Two foam parts of an airplane's tail, a fixed panel and the surface behind it, have to be joined so that the surface swings 26° each way about a line between them, while about 3 N of air load pulls across the joint outdoors. Their facing edges stand 0.75 mm from that line on each side, and each has a slit 1.2 mm wide, flared to 1.8 mm at the mouth and reaching 6.95 mm from the line, that runs from 16 to 142 mm out from the tail's root. The same part has to fit left and right, and 10,000 are needed a year.

A pin hinge would need hard bearings in soft foam, so this hinge bends instead. It is one flat strip of TPU, injection moulded, that works either way up and so fits both sides.

The bending webs are 0.6 mm thick and span the 1.5 mm between the edges. At 26° (0.45 rad) the strain in their faces is 0.3 × 0.45 / 1.5 = 9%, which an elastomer takes many times. They are only 28 and 27 mm long, near the two ends of the slits, so the strip resists the servo little.

On each side of a web, a leaf 0.9 mm thick reaches 6 mm into the foam and leaves a gap for glue in the 1.2 mm slit. Barbs 1.7 mm high bite into the foam and keep the leaf in place while the glue sets. Three 1.6 mm holes in each leaf let the glue lock through it. A 3 mm wide spine on the panel's side joins both pairs, so they go in together at the right distance.

CAD program (build123d, mm):

```python
"""Tail hinge."""

import math
from build123d import *

LEAF = 6
LEAF_T = 0.9
WEB_T = 0.6
HINGE_GAP = 0.75
BARB_T = 1.7
HINGE_SPINE = 3
TAIL_WEBS = [(16, 46), (113, 142)]


def spaced(first, last, count):
    return [first + (last - first) * k / (count - 1) for k in range(count)]


def prism(plane, corners, depth, draft=0, radius=0):
    """A polygon drawn out from a plane; with draft it narrows as it goes."""
    with BuildPart() as part:
        with BuildSketch(plane) as outline:
            Polygon(*corners, align=None)
            if radius:
                fillet(outline.vertices(), radius)
        extrude(amount=abs(depth), dir=plane.z_dir * math.copysign(1, depth), taper=draft)
    return part.part


def about(middle, size):
    return middle - size / 2, middle + size / 2


def block(xs, ys, zs):
    return Solid.make_box(xs[1] - xs[0], ys[1] - ys[0], zs[1] - zs[0], Plane((xs[0], ys[0], zs[0])))


def across(x):
    """A plane across the span, drawn on in (y, z)."""
    return Plane.YZ.offset(x)


webs = TAIL_WEBS

first, last, barb = webs[0][0] + 1, webs[-1][1] - 1, HINGE_GAP + LEAF - 2.2
quadrant = [(HINGE_GAP, WEB_T / 2), (HINGE_GAP, LEAF_T / 2), (barb, LEAF_T / 2), (barb + 0.1, BARB_T / 2), (HINGE_GAP + LEAF, WEB_T / 2)]
upper = [*((-y, z) for y, z in quadrant[::-1]), *quadrant]
with BuildPart() as part:
    add(block((first, last), (-HINGE_GAP - HINGE_SPINE, -HINGE_GAP), about(0, LEAF_T)))
    for start, end in webs:
        add(prism(across(start + 1), [*upper, *((y, -z) for y, z in upper[::-1])], end - start - 2))
        with Locations(*((x, way * (barb - 1.2)) for x in spaced(start + 6, end - 6, 3) for way in (1, -1))):
            Hole(0.8)

result = part.part
```
